The second link of a demolition arm is a square steel tube. Two hydraulic cylinders are pinned beneath it, between a pair of plates. Design the plate. Points are along the tube from the elbow's axis, and above or below that axis, in mm.

- Tube: 100 wide, underside at −30, from 110 to 1,110 along; weldable.
- Elbow cylinder: 30 mm pin at (239, −67), up to 65 kN.
- Wrist cylinder: 30 mm pin at (501, −73), up to 41 kN.
- Both cylinder eyes are 79 wide and stand between the plates. The pins are locked by expanding cones, which need a hole of 30.3.
- A 20 mm hose crosses beneath the tube, through both plates, between about 320 and 415 along, with its centre about 50 below the axis.
- Loads reverse, with hammering.
- 300 a year.

Both pins sit at nearly the same depth, 262 mm apart, so one plate serves both. Two short lugs would each end in a weld toe on the tube's underside, right where it bends most. One long plate has only two ends, at 125 and 640 mm. Each tapers to 8 or 10 mm deep, so that the stiffness fades out.

The plate is 8 mm S355, laser-cut. Half of 65 kN on a 30.3 mm hole presses with 32,500/(30.3 × 8) = 134 MPa. Lobes of 34 mm radius leave 19 mm of metal round each hole.

Laser-cut holes aren't true enough for the cones, so they are bored. A mandrel holds both plates in line while they are welded.

The hose passes through a window of 170 x 30 mm between the pins, with 12 mm corners. It lies close under the tube, clear of both lobes.

The model, in FreeCAD:

```python
"""Cylinder lug."""

import math
import FreeCAD as App
import Part
from FreeCAD import Vector


def cos(degrees):
    return math.cos(math.radians(degrees))


def sin(degrees):
    return math.sin(math.radians(degrees))


ELBOW_PIN = (239, -67)
WRIST_BASE = (501, -73)
ARM_T = 8
TUBE_LOW = -30
SMALL_PIN = 30
FORK_PLAY = 0.3


def outline(corners):
    """A face through counter-clockwise corners: (x, y) is sharp, ((x, y), r) a lobe round that centre."""
    rounds = [(Vector(*c[0], 0), c[1]) if isinstance(c[0], tuple) else (Vector(*c, 0), 0) for c in corners]
    spans = list(zip(rounds, rounds[1:] + rounds[:1]))
    normals = [math.degrees(math.atan2(b.y - a.y, b.x - a.x) - math.acos((ra - rb) / (b - a).Length)) for (a, ra), (b, rb) in spans]
    edges = []
    for k, ((a, ra), (b, rb)) in enumerate(spans):
        out = Vector(cos(normals[k]), sin(normals[k]), 0)
        if ra:
            sweep = (normals[k] - normals[k - 1]) % 360
            points = [a + Vector(cos(normals[k] - sweep * f), sin(normals[k] - sweep * f), 0) * ra for f in (1, 0.5, 0)]
            edges.append(Part.Arc(*points).toShape())
        edges.append(Part.LineSegment(a + out * ra, b + out * rb).toShape())
    return Part.Face(Part.Wire(edges))


def oblong(x0, x1, y0, y1, radius):
    x0, x1, y0, y1 = x0 + radius, x1 - radius, y0 + radius, y1 - radius
    return [((x, y), radius) for x, y in ((x0, y0), (x1, y0), (x1, y1), (x0, y1))]


def sized(points, diameter):
    return [(x, y, diameter) for x, y in points]


def prism(corners, height):
    return outline(corners).extrude(Vector(0, 0, height))


def plate(corners, thickness, drilled, windows):
    """A flat plate with round holes (x, y, diameter) and windows."""
    piece = prism(corners, thickness)
    for x, y, diameter in drilled:
        piece = piece.cut(Part.makeCylinder(diameter / 2, thickness, Vector(x, y, 0)))
    for window in windows:
        piece = piece.cut(prism(window, thickness))
    return piece


edge = [(125, TUBE_LOW), (125, TUBE_LOW - 10), (ELBOW_PIN, 34), (WRIST_BASE, 34), (640, TUBE_LOW - 8), (640, TUBE_LOW)]

result = plate(edge, ARM_T, sized([ELBOW_PIN, WRIST_BASE], SMALL_PIN + FORK_PLAY), [oblong(280, 450, -66, -36, 12)])
Part.show(result)
```
